Pressing a pipette's plunger must meet a clear step in force, and then give 2.5 mm more to blow out the last drop. The part wanted here is the sprung stop that makes the step.

Heights are from the fixed floor below it, which ends the travel.
- Plunger: a 3 mm rod passes through the part and the floor. Its 5.4 mm collar must land at 3.7 and go down 2.5 mm.
- Spindle: 6.35 mm across, round the rod above the collar. At low volumes its end comes down to 6.3.
- Upper rest: a ring 8 to 11 mm across, at 14.9, against which the spring holds the part.
- Spring: stands on the floor, 10.9 mm outside and 9.1 mm inside, 25 mm free, 1.28 N/mm. It should hold the part up with 14 N.
- Housing: bore 11.4 mm at the floor, 11.8 mm at 15.8.

Thumb force reaches 35 N. Steam at 121 °C. Quantity: 40,000 a year.

The spindle comes down almost to the landing face, while the spring needs length. A deep cup with a rim at its top solves both: the spindle enters the cup, and the spring stands round it.

- **Height:** 14.9 − 2.5 = 12.4 mm. The floor is 3.7 − 2.5 = 1.2 mm thick, so the foot reaches the housing's floor after exactly 2.5 mm.
- **Rim:** 1 mm thick, which leaves the spring 13.9 mm. That is 11.1 mm short of its free length, and gives 11.1 × 1.28 = 14 N. The rim is 11.3 mm across, to be led by the housing.
- **Wall:** the bore is 6.66 mm at the floor, clear of the spindle, and the outside stays under 8.75 mm, clear of the spring. About 0.9 mm remains.
- **Load:** at the end of travel the floor lies on the housing, so 35 N only compresses it, with 35/13.3 = 2.6 MPa under the collar.

I mould it in PPS-GF40, which is stiff and bears steam. The walls have draft, and a flat on the rim keeps the gate's stub from rubbing.

The model, in build123d:

```python
"""Stop cup. Heights here are from its foot, which at rest is 2.5 mm above the housing's floor."""

from build123d import *

GATE_SINK = 0.5
CUP_FLOOR, CUP_H, CUP_RIM, CUP_R = 1.2, 12.4, 1, 5.65


def half_section(*points):
    """A face in XZ through (radius, height) points, to revolve."""
    return Face(Wire.make_polygon([(r, 0, z) for r, z in points]))


def gate_flat(r, z, h):
    """A flat on a rim, so that the gate's vestige doesn't rub."""
    return Solid.make_box(1, 2 * r, h, Plane((r - GATE_SINK, -r, z)))


with BuildPart() as cup:
    revolve(half_section((1.75, 0), (4.25, 0), (4.37, CUP_H - CUP_RIM), (CUP_R, CUP_H - CUP_RIM), (CUP_R, CUP_H), (3.45, CUP_H), (3.33, CUP_FLOOR), (1.75, CUP_FLOOR)), Axis.Z)
    add(gate_flat(CUP_R, 0, CUP_H), mode=Mode.SUBTRACT)

result = cup.part
```
